A rocker under a tracked chassis carries two wheel axles and swings 8 degrees each way. It has two side plates; this is the outer one.

Datum: the pivot's axis, with the chassis level.
- Axle bosses, 30 mm in diameter: 88 mm ahead and 88 mm behind, 87.5 mm down.
- A pivot sleeve of 17.92 mm slides through this plate last. A bolt clamps it to the opposite plate, and must not pull the two plates together.
- A tie bar, 80 x 10 mm, meets the inner face from 25.8 to 35.8 mm down.
- Inner face 28.5 mm from the track's middle; the wheels turn from 36 mm outwards.
- The track's guide horns reach up to 121 mm below the pivot, and rise when a stone lies between the wheels.
- Load: 4.5 kN at the pivot, shared by both plates and both axles.
- Mud and gravel. 200 a year.

There are 7.5 mm between the inner face and the wheels, so I use 6 mm S235 plate and keep 1.5 mm clear. It is laser cut and welded to the bosses and the tie bar.

The pivot hole is 18 mm, reamed after welding so that it lines up with the other plate. The sleeve slides in it with 0.08 mm of play, so the bolt's clamp force goes past this plate and the rocker's end play stays as built.

The boss holes are 30.4 mm in eyes of 23 mm radius. That leaves 7.8 mm of metal, and the eyes pass 10.5 mm above the horns. Between them the lower edge arches up to 68 mm below the pivot, with a 30 mm radius, which gives the track room to rise over a stone.

Each arm of the plate carries 1.13 kN at 88 mm, or 99 N m. On the 78 mm of net height at the pivot that is about 16 MPa.

CAD program (build123d, mm):

```python
"""Sleeve cheek. The pivot sleeve slides through it, so that the bolt draws nothing across the rocker's end play."""

import math
from build123d import *

eye_r = 7.5
tread_z = 2 * eye_r
bogie_wheel_d = 115
pivot_z = 160
bogie_reach = 88
bogie_wheel_z = tread_z + bogie_wheel_d / 2
boss_hole = 30.4
cheek_t = 6
cheek_crown_r = 28
cheek_eye_r = 23
cheek_arch_r = 30
bush_bore = 18


def polar(radius, degrees):
    return radius * math.cos(math.radians(degrees)), radius * math.sin(math.radians(degrees))


pivot_hole = bush_bore

drop = pivot_z - bogie_wheel_z
lean = math.degrees(math.atan2(drop, bogie_reach))
upper = 90 - lean - math.degrees(math.asin((cheek_crown_r - cheek_eye_r) / math.hypot(drop, bogie_reach)))
eye = Vector(bogie_reach, -drop)
heel = eye + Vector(polar(cheek_eye_r, -120))
with BuildPart() as part:
    with BuildSketch() as outline:
        with BuildLine():
            crown = CenterArc((0, 0), cheek_crown_r, upper, 90 - upper)
            toe = CenterArc(eye, cheek_eye_r, -120, 120 + upper)
            Line(crown @ 0, toe @ 1)
            Line(heel, (0, heel.Y + heel.X * math.tan(math.radians(30))))
            mirror(about=Plane.YZ)
        make_face()
        fillet(outline.vertices().filter_by_position(Axis.X, -1, 1).sort_by(Axis.Y)[0], cheek_arch_r)
        Circle(pivot_hole / 2, mode=Mode.SUBTRACT)
        with Locations((bogie_reach, -drop), (-bogie_reach, -drop)):
            Circle(boss_hole / 2, mode=Mode.SUBTRACT)
    extrude(amount=cheek_t)

result = part.part
```
